- Closes one end of a hydraulic oil tank that is built into a machine's welded base.
- Datum: y from the machine's centre line, z from the tank's floor.
- The tank's side walls face each other at y -178 and y 508. The deck above is at z 985.
- Two pipes pass through: suction, 90 mm outside diameter, at y 250, z 291; return, 60 mm, at y -50, z 115.
- It goes in from above, before the deck is laid.
- The tank's other end has a manhole of 410 mm.
- Load: oil on one side, up to the deck at worst, so 8.4 kPa at the floor.
- It must stay tight through years of filling and warming.
- 40 a year.

Tightness depends on the welds, so the plate should hardly bow when the tank is filled.

Across the 686 mm between the walls, 8.4 kPa on 12 mm plate gives 21 MPa and a bow of 0.8 mm, taken as a strip hinged at both ends. At 6 mm the stress would still be only 82 MPa, but the bow would be 6.4 mm and would work the welds at each filling. I therefore use 12 mm S235, without ribs.

The plate is a plain rectangle of 684 x 985 mm. At 686 mm it would be exactly as wide as the space between the walls and would jam on its way down. It therefore has 1 mm free on each side, which the fillet welds close. It is lowered straight between the walls and welded to them and to the floor.

Its top edge must be welded to the deck too, or oil that stands or splashes that high gets out over the plate. This seam is laid from inside the tank. The welder climbs in through the manhole, with fresh air blown in all the while, as the welding gas displaces the air, and a second person on watch outside.

The pipe holes are 92 and 62 mm, 1 mm clear all round, a gap that a fillet weld closes easily. Outline and holes are cut in one go, and the plate is painted with the base.

The part in build123d (millimetres):

```python
"""Tank bulkhead."""

from build123d import *

CUT = Mode.SUBTRACT
DECK_Z = 1200
DECK_T = 30
SILL_Z = (45, 165)
FLOOR_T = 20
FLOOR_Z = SILL_Z[1] + FLOOR_T
ROOM_H = DECK_Z - DECK_T - FLOOR_Z
TANK_Y = (-190, 520)
TANK_WALL = 12
SIDE_GAP = 1  # lets the plate down between the walls; the welds close it
SUCTION, RETURN = (90, 250, 291), (60, -50, 115)  # the tank's two lines: diameter, y, and height over the floor


def point(axis, along, spot):
    """A point from its place along an axis and its two other coordinates, in the order x, y, z."""
    k = "XYZ".index(axis)
    return (*spot[:k], along, *spot[k:])


def block(x, y, z, mode=Mode.ADD):
    """A box between two values on each axis."""
    with Locations(tuple(sum(span) / 2 for span in (x, y, z))):
        Box(*(abs(b - a) for a, b in (x, y, z)), mode=mode)


def rod(axis, d, span, spots=((0, 0),), mode=Mode.ADD):
    """Cylinders along an axis, one at each spot."""
    with Locations(*(point(axis, sum(span) / 2, spot) for spot in spots)):
        Cylinder(d / 2, abs(span[1] - span[0]), rotation={"X": (0, 90, 0), "Y": (90, 0, 0), "Z": (0, 0, 0)}[axis], mode=mode)


def bore(axis, d, span, spots=((0, 0),)):
    rod(axis, d, span, spots, CUT)


with BuildPart() as plate:
    block((0, TANK_WALL), (TANK_Y[0] + TANK_WALL + SIDE_GAP, TANK_Y[1] - TANK_WALL - SIDE_GAP), (0, ROOM_H))
    for d, y, z in (SUCTION, RETURN):
        bore("X", d + 2, (0, TANK_WALL), [(y, z)])

result = plate.part
```
